- Two upright pins stand on the drive disc of a viscometer's rotor, 17 mm from its axis. A motor link pushes one of them round. Both also stop a flag that turns with the measuring shaft.
- Datum: the disc's top face. The disc is aluminium, 2 mm thick, with a 2 mm hole for each pin.
- Link: 17 to 19 mm above the datum, with a slot 3.2 mm wide.
- Flag: 13 to 14.5 mm above the datum, and up to 1 mm higher when the shaft is lifted. Its stop angles are set for a pin 3 mm across.
- Light forks stand 22.7 mm from the axis.
- Worst case: the spindle jams and the motor's 70 N mm acts at 17 mm, which is 4.1 N.
- Dry air, up to 60 rpm.
- 3,000 a year.

The slot and the stop angles call for a 3 mm pin, and the link decides its length. At 21 mm it stands 2 mm above the link's top face. Only the driven pin needs that height, but using one piece for both places saves a second part.

It is turned from brass C360. A peg 2 mm long goes into the disc and ends level with its underside. The peg is knurled to 2.05 mm and pressed into the 2 mm hole, so it needs neither thread nor glue. The shoulder between peg and body rests on the disc and keeps the pin upright.

The peg is the weakest section. With the link's force 18 mm above the disc, and no help counted from the shoulder, the bending stress is 4.1 × 18 / (π × 2³ / 32) = 94 MPa. Even soft C360 yields only at about 120 MPa.

A 0.5 mm chamfer on top leads the pin into the link's slot when the motor is lowered.

CAD program (OpenSCAD, mm):

```openscad
// Drive pin.

$fn = 96;

KNURLED = 0.05;
DISC_T = 2;
PIN_D = 3;
PIN_L = 21;
PEG_D = 2;

// Revolves an outline of [diameter, z] points.
module turned(outline) {
    rotate_extrude()
        polygon([for (p = outline) [p[0] / 2, p[1]]]);
}

d = PEG_D + KNURLED;

turned([
    [0, -DISC_T],
    [d - 0.3, -DISC_T],
    [d, 0.3 - DISC_T],
    [d, 0],
    [PIN_D, 0],
    [PIN_D, PIN_L - 0.5],
    [PIN_D - 1, PIN_L],
    [0, PIN_L]
]);
```
